On top of a motor sits a flat pedestal, and I need the housing for its electrical connections there. Zero is the centre of the pedestal's top; x runs to the rear, y across.

- Pedestal: 78 (x) by 74, M5 threads at x ±31, y ±29. A 2 mm rubber gasket lies on its edge and should be squeezed by a fifth.
- Leads: six rise into the hollow pedestal through an opening 12 by 30 centred at x = -17. An earth lead starts inside the pedestal and comes up with them.
- Terminal board: 58 by 36, held by M4 screws at x ±10, y 0. It needs free space under it.
- Two M20 × 1.5 cable glands, 26 mm across flats, on one side.
- Lid: M4 screws at x and y ±46.5, gasket 101 mm square.
- An earth screw M4 inside.

Stay within 110 mm square and 45 high. It must pass IP55. We build 30,000 motors a year.

A sealed housing with many bosses suits die casting, here in A380, with 2.5 mm walls and 1.5 degrees of draft. The die parts at the rim, and a slide forms the gland holes. Drilling, tapping and paint follow. The paint stays off the threads and the top of the earth post, where the lug needs bare metal.

The box is 88 mm square at its foot and 36.5 high, with a rim of 101 mm for the lid's gasket. Stops 1.6 mm high under the floor meet the pedestal, so tightening the screws can't crush the 2 mm gasket.

A plain wall would give the glands under two turns of thread. Pads inside make it 6.5 mm there, about four turns. The glands sit 40 mm apart, so the corners of their hexagons clear each other by about 10 mm.

Two posts lift the board 8.5 mm off the floor, and a third carries the earth screw in a blind hole. The floor's window is centred at x = -22, 5 mm off the pedestal's, because a board post would otherwise stand in it.

The part in CadQuery (millimetres):

```python
"""Terminal box. Here z = 0 is the underside of its floor, 1.6 above the pedestal's top."""

import cadquery as cq
from math import radians, tan

BOX_AT = 68
WINDOW_AT, WINDOW_L, WINDOW_W = 51, 12, 30  # for the leads
EARTH_THREAD = 7
DRAFT = 1.5
GASKET_GAP = 1.6
BOX_W = 88
BOX_H = 36.5
BOX_WALL = 2.5
BOX_RIM = 101
BOX_RIM_T = 3
GLAND_PITCH, GLAND_Z, GLAND_D, GLAND_WALL = 40, 18, 20, 6.5  # glands M20 x 1.5
LID_PITCH = 93
BOX_PITCH, BOX_STOP_D = (62, 58), 8.4
BOX_SCREWS = [(x * BOX_PITCH[0] / 2, y * BOX_PITCH[1] / 2) for x in (-1, 1) for y in (-1, 1)]
LID_SCREWS = [(x * LID_PITCH / 2, y * LID_PITCH / 2) for x in (-1, 1) for y in (-1, 1)]
STUD_PITCH = 20
POST_H = 11
BOARD_SCREWS, EARTH_POST = [(-STUD_PITCH / 2, 0), (STUD_PITCH / 2, 0)], (10, 33)
CLEAR = {4: 4.5, 5: 5.5, 6: 6.6}


def slope(angle):
    return tan(radians(angle))


def block(length, width, corner, height, angle):
    """A drafted block that stands on z = 0, with its upright edges rounded."""
    foot = cq.Sketch().rect(length, width).vertices().fillet(corner)
    return cq.Workplane("XY").placeSketch(foot).extrude(height, taper=angle)


def cones(points, z, bottom_radius, top_radius, height):
    """Upright cones that stand on the points at height z."""
    cone = cq.Solid.makeCone(bottom_radius, top_radius, height)
    return (
        cq.Workplane("XY", origin=(0, 0, z))
        .pushPoints(points)
        .eachpoint(lambda loc: cone.moved(loc), True)
    )


def earth_hole():
    """A blind hole M4, so that no water passes the screw."""
    return (
        cq.Workplane("XZ")
        .polyline([(0, 0), (2, 0), (2, -EARTH_THREAD), (1.65, -EARTH_THREAD), (1.65, -EARTH_THREAD - 1.4), (0, -EARTH_THREAD - 1.4)])
        .close()
        .revolve(360, (0, 0, 0), (0, 1, 0))
    )


def tub(width, corner, height, angle, edge):
    """A square block that opens upward from z = 0, with its bottom edges rounded."""
    return block(width, width, corner, height, -angle).faces("<Z").edges().fillet(edge)


GLAND_SEATS = cq.Workplane(
    cq.Plane(
        origin=(0, -BOX_W / 2 - GLAND_Z * slope(DRAFT), GLAND_Z),
        xDir=(1, 0, 0),
        normal=(0, -1, -slope(DRAFT)),
    )
).pushPoints([(x * GLAND_PITCH / 2, 0) for x in (-1, 1)])


def box_body():
    """The terminal box before its holes."""
    rim = block(BOX_RIM, BOX_RIM, 4, BOX_RIM_T, 3).rotate((0, 0, 0), (1, 0, 0), 180).translate((0, 0, BOX_H))
    body = (
        tub(BOX_W, 8, BOX_H, DRAFT, 5.5)
        # stops that set the gasket's squeeze
        .union(cones(BOX_SCREWS, -GASKET_GAP, BOX_STOP_D / 2 - 0.1, BOX_STOP_D / 2, GASKET_GAP))
        .union(rim)
        .union(cones(LID_SCREWS, BOX_H - 5.5, 3.6, 3.8, 5.5))
    )

    cavity = tub(BOX_W - 2 * BOX_WALL, 5.5, BOX_H, DRAFT, 3).translate((0, 0, BOX_WALL))
    for x in (-1, 1):  # pads for the glands' threads
        pad = block(29, 2 * GLAND_WALL + 8, 2, BOX_H - 4, DRAFT)
        cavity = cavity.cut(pad.translate((x * GLAND_PITCH / 2, -BOX_W / 2 - 4, 0)))
    cavity = cavity.cut(cones([*BOARD_SCREWS, EARTH_POST], 0, 4.8, 4.2, POST_H))

    window = block(WINDOW_L, WINDOW_W, 4, BOX_WALL + 1, -3).translate((WINDOW_AT - BOX_AT - 5, 0, 0))
    return body.cut(cavity).cut(window)


box = (
    box_body()
    .cut(GLAND_SEATS.circle(GLAND_D / 2).extrude(GLAND_WALL + 2, both=True))
    .copyWorkplane(cq.Workplane("XY", origin=(0, 0, BOX_H)))
    .pushPoints(BOX_SCREWS)
    .hole(CLEAR[5])
    .pushPoints([*LID_SCREWS, *BOARD_SCREWS])
    .hole(4)
    .cut(earth_hole().translate((*EARTH_POST, POST_H)))
)

result = box
```
